The vertical granite quill of a measuring machine is 90 mm square with a 60 mm bore. I need the piece on its top end that takes the lifting force. Take x and y from the quill's axis, with y to the rear.

The stone has four M6 inserts at x ±33, y ±33. A lug hangs behind the quill, from x −26 to −6 and y 46 to 84, with M6 threads in its top at x −16, y 55 and 75. A belt pulls the lug up or down with up to 660 N, at x −46, y 108. At the top of travel a 20 mm rubber buffer meets your piece at x 20, y 63.

A 36 mm cylinder hangs down the bore on its axis, with its 4 mm air hose beside it at x 21, and a 4 mm cable passes at y 23. A fixed plate stands at y 89. Allow for eight a year.

The pull acts 75 mm behind the rear pair of quill screws, so the cap is a short cantilever: 660 × 75 = 49,500 N mm. A plate 90 mm wide and 15 mm thick, less two 11 mm counterbores, has a section modulus of 2,550 mm³, which gives 19 MPa. The pull also acts 46 mm to the side of the axis, and twists the cap with 660 × 46 = 30,360 N mm. The 55 mm between the counterbores takes this alone at 9 MPa of shear, which makes 25 MPa together. That is low for 6061 aluminium and keeps the drive stiff, while a steel cap would put nearly three times the weight on the moving quill.

The plate reaches from the quill's front face to y 84. It covers the lug fully, gives the buffer a flat landing, and stays 5 mm off the fixed plate.

A 58 mm hole lets the cylinder, hose and cable through; the cable keeps 4 mm from its edge, and the hose 6 mm.

All six M6 heads sit in counterbores, so nothing stands proud where the buffer lands. The cap is milled from plate, with its bore and holes cut from the same side.

CAD program (build123d, mm):

```python
"""Quill cap."""

import math
from typing import NamedTuple
from build123d import *

GAP, PLATE = 24, 20  # from the stone to the plates round it, and the thickness of those plates and the lug
OVER = GAP + PLATE
BEAM_W = 200
BOX_Y = BEAM_W / 2 + GAP
MAST_X = 18
QUILL_W = 90
QUILL_BORE = 60
QUILL_HOLES = 33
QUILL_CAP_T = 15
QUILL_Y = -(BOX_Y + PLATE + GAP + QUILL_W / 2)
X, Y, Z = Vector(1, 0, 0), Vector(0, 1, 0), Vector(0, 0, 1)
HERE = [Location()]
CUT = Mode.SUBTRACT
PITCH = {3: 0.5, 4: 0.7, 5: 0.8, 6: 1, 8: 1.25, 10: 1.5, 12: 1.75, 16: 2, 20: 2.5}
CLEARANCE = {3: 3.4, 4: 4.5, 5: 5.5, 6: 6.6, 8: 9, 10: 11, 12: 13.5, 16: 17.5}
COUNTERBORE = {4: 8, 5: 10, 6: 11, 8: 15, 10: 18, 12: 20}
WASHER = {5: (5.3, 10, 1), 8: (8.4, 16, 1.6), 12: (13, 24, 2.5)}  # ISO 7089: bore, outside, thickness


def across(width, middle=0):
    return middle - width / 2, middle + width / 2


def frame(origin, z, x=None):
    """A place with its z axis along z."""
    return Plane(origin, x if x is not None else Y if abs(Vector(z).X) > 0.9 else X, z).location


def facing(way, points):
    return [frame(point, way) for point in points]


def rod(d, z0, z1, places=HERE, mode=Mode.ADD):
    with Locations(*[place * Pos(0, 0, (z0 + z1) / 2) for place in places]):
        Cylinder(d / 2, abs(z1 - z0), mode=mode)


def bore(d, z0, z1, places=HERE):
    rod(d, z0, z1, places, CUT)


def outline(points, plane=Plane.XY):
    """A sketch through points; a third number rounds that corner."""
    with BuildSketch(plane) as sketch:
        Polygon(*[point[:2] for point in points], align=None)
        for u, v, radius in (point for point in points if len(point) == 3):
            fillet(sketch.vertices().sort_by_distance((u, v, 0))[0], radius)
    return sketch.sketch


def prism(points, start, end, plane=Plane.XY, mode=Mode.ADD):
    """An outline extruded from start to end along the axis that its plane leaves free."""
    way = Vector(*map(abs, plane.z_dir))
    extrude(outline(points, Plane(way * start, plane.x_dir, plane.z_dir)), end - start, dir=way, mode=mode)


def rectangle(u, v, radius=0):
    return [(a, b, radius) if radius else (a, b) for a, b in ((u[0], v[0]), (u[1], v[0]), (u[1], v[1]), (u[0], v[1]))]


class Screws(NamedTuple):
    """Like screws: each place is the face under a head, and grip is what lies between it and the thread."""

    d: int
    length: float
    grip: float
    places: list
    kind: str = "Screw"
    sunk: float = 0
    washer: float = 0

    def at(self, *frames):
        return self._replace(places=[where * place for where in frames for place in self.places])

    def inside(self, where):
        return self.at(where.inverse())

    def reach(self):
        return self.length + math.ceil(2 * PITCH[self.d])


def sunk_screws(d, length, thickness, way, points, depth=None):
    """Cap screws in counterbores; the points lie on the outer face."""
    depth = depth or d + 1
    return Screws(d, length, thickness - depth, facing(way, [Vector(point) - way * depth for point in points]), sunk=depth)


def clear(*sets):
    """Clearance holes, with their counterbores."""
    for s in sets:
        bore(CLEARANCE[s.d], -s.grip, 0, s.places)
        if s.sunk:
            bore(WASHER[s.d][1] + 1 if s.washer else COUNTERBORE[s.d], -s.washer, s.sunk - s.washer, s.places)


LUG_X, LUG_Y = MAST_X - OVER, (QUILL_W / 2 + 1, -QUILL_Y - BOX_Y - 5)
QUILL_CORNERS = [(x, y) for x in (-QUILL_HOLES, QUILL_HOLES) for y in (-QUILL_HOLES, QUILL_HOLES)]
QUILL_CAP_SCREWS = sunk_screws(6, 20, QUILL_CAP_T, Z, [(x, y, QUILL_CAP_T) for x, y in QUILL_CORNERS])
LUG_SCREWS = sunk_screws(6, 20, QUILL_CAP_T, Z, [(LUG_X + PLATE / 2, y, QUILL_CAP_T) for y in (LUG_Y[0] + 9, LUG_Y[1] - 9)])

with BuildPart() as part:
    prism(rectangle(across(QUILL_W), (-QUILL_W / 2, LUG_Y[1]), 4), 0, QUILL_CAP_T)
    bore(QUILL_BORE - 2, 0, QUILL_CAP_T)
    clear(QUILL_CAP_SCREWS, LUG_SCREWS)

result = part.part
```
